A trolley runs along a robot's beam at up to 1 m/s and ends against a rubber-like buffer each way. This part, on top of the trolley's plate, meets the buffer and also carries the limit switch.
- Datum: the plate's top, and the part's own vertical axis.
- Buffer: 50 mm across, its axis level and along the travel, 26 mm above the plate and through the vertical axis. It pushes with up to 13 kN.
- Switch: an M12 x 1 barrel, level and square to the travel, 34 mm above the plate and through the vertical axis. It must be adjustable along its length.
- The plate is 20 mm thick, with four 9 mm holes on a 30 mm square round the axis.
- 120 a year, in corrosive dust.

The buffer is 50 mm across and sits just above the plate, so a plain 50 mm cube meets all but its top millimetre. At 13 kN the buffer's 50 mm circle presses on it with about 7 MPa. A bent bracket would need ribs to take that push; a cube sawn from square S235 bar needs nothing but holes. It is zinc-plated against the dust.

Four M8 threads come up from below, 22 mm deep, on the plate's 30 mm square. The switch's M12 x 1 thread runs right through at 34 mm, so the switch can be screwed in or out to set its gap. It runs between the rows of M8 holes and 6 mm above their ends, which leaves 10 mm of steel between the two sets of holes.

The model, in build123d:

```python
"""Striker."""

from build123d import *

def grid(us, vs):
    return [(u, v) for u in us for v in vs]


def about(size, middle=0):
    return middle - size / 2, middle + size / 2


STRIKER = (50, 50, 50)
STRIKER_SCREWS = grid(about(30), about(30))
REACH_SWITCH = (0, 34)


def spot(axis, point, level):
    u, v = point
    return {"X": (level, u, v), "Y": (u, level, v), "Z": (u, v, level)}[axis]


def block(xs, ys, zs, mode=Mode.ADD):
    with Locations(tuple(sum(span) / 2 for span in (xs, ys, zs))):
        Box(*(abs(b - a) for a, b in (xs, ys, zs)), mode=mode)


def boss(d, span, points=((0, 0),), axis="Z", mode=Mode.ADD):
    with Locations(*(spot(axis, p, sum(span) / 2) for p in points)):
        Cylinder(d / 2, abs(span[1] - span[0]), rotation={"X": (0, 90, 0), "Y": (90, 0, 0), "Z": (0, 0, 0)}[axis], mode=mode)


def holes(d, span, points=((0, 0),), axis="Z"):
    boss(d, span, points, axis, Mode.SUBTRACT)


with BuildPart() as striker:
    block(about(STRIKER[0]), about(STRIKER[1]), (0, STRIKER[2]))
    holes(8, (0, 22), STRIKER_SCREWS)
    holes(12, about(STRIKER[1]), [REACH_SWITCH], "Y")

result = striker.part
```
